Design the conductor that carries current out through the top of a furnace transformer's oil tank. Datum: its lower end.

- 3,270 A continuous, 50 Hz.
- Below, under oil: a flexible copper link 101.6 mm wide overlaps the lowest 80 mm, held by two M16 bolts 50 mm apart, 40 mm up.
- From 145 to 247 mm up it is sealed all round: a brass flange is silver-brazed on by torch up to 170 mm, and a rubber collar grips it from 190 mm. These seals need a smooth section without sharp corners, and no holes.
- Above: a furnace lead's palm with six 18 mm holes, two columns 100 mm apart and three rows 60 mm apart. The top row is 465 mm up.
- Twelve stand in a row at 95 mm pitch, broad faces toward each other.
- The lead hangs on it with 20 kg.
- 720 a year.

One plain bar from oil to air has no joint inside the seals, so I keep the same section over its whole length. ETP copper carries the current with the least heat. The flange is brazed on quickly, with a neutral to slightly oxidising flame, since hydrogen makes hot ETP copper brittle.

The palm's holes set the width. Two columns 100 mm apart in a 203.2 mm bar leave 43 mm of copper outside each hole. With a thickness of 15.9 mm the current density is 1.0 A/mm², and 1.2 across a row of holes. Both sizes are inch stock.

The bar comes with its edges rounded to 5 mm, so the seals can follow it all round. It is 495 mm long, which leaves 30 mm above the top row of holes. All eight holes are 18 mm, for M16 bolts, and none lies between 145 and 247 mm. It is sawn and drilled in a jig.

The model, in FreeCAD:

```python
"""Terminal bar."""

import FreeCAD as App
import Part
from FreeCAD import Vector

CLEAR = {3: 3.4, 4: 4.5, 5: 5.5, 6: 6.6, 8: 9, 10: 11, 12: 13.5, 16: 18, 20: 22}
BAR_T = 15.875
BAR_W = 203.2
BAR_TOP = 1945
BAR_HOLE_ROWS, BAR_HOLE_SPAN = (30, 90, 150), 100
BAR_FOOT, LAP, LAP_BOLTS = 1450, 80, 50
BAR_EDGE_R = 5
RIGHT = Vector(1, 0, 0)


def drill(shape, places, d, depth):
    """Holes in the shape, each going in along +x from its place."""
    return shape.cut([Part.makeCylinder(d / 2, depth, at, RIGHT) for at in places])


TERMINAL_HOLES = [Vector(-BAR_T / 2, side * BAR_HOLE_SPAN / 2, BAR_TOP - BAR_FOOT - down) for side in (-1, 1) for down in BAR_HOLE_ROWS]


def lap_places(x, z):
    """The two bolts of a lap whose middle is at height z, on a face that looks along -x."""
    return [Vector(x, side * LAP_BOLTS / 2, z) for side in (-1, 1)]


part = Part.makeBox(BAR_T, BAR_W, BAR_TOP - BAR_FOOT, Vector(-BAR_T / 2, -BAR_W / 2, 0))
upright = [e for e in part.Edges if abs(e.Length - (BAR_TOP - BAR_FOOT)) < 1e-6]
part = part.makeFillet(BAR_EDGE_R, upright)
part = drill(part, TERMINAL_HOLES + lap_places(-BAR_T / 2, LAP / 2), CLEAR[16], BAR_T)

result = part
Part.show(result)
```
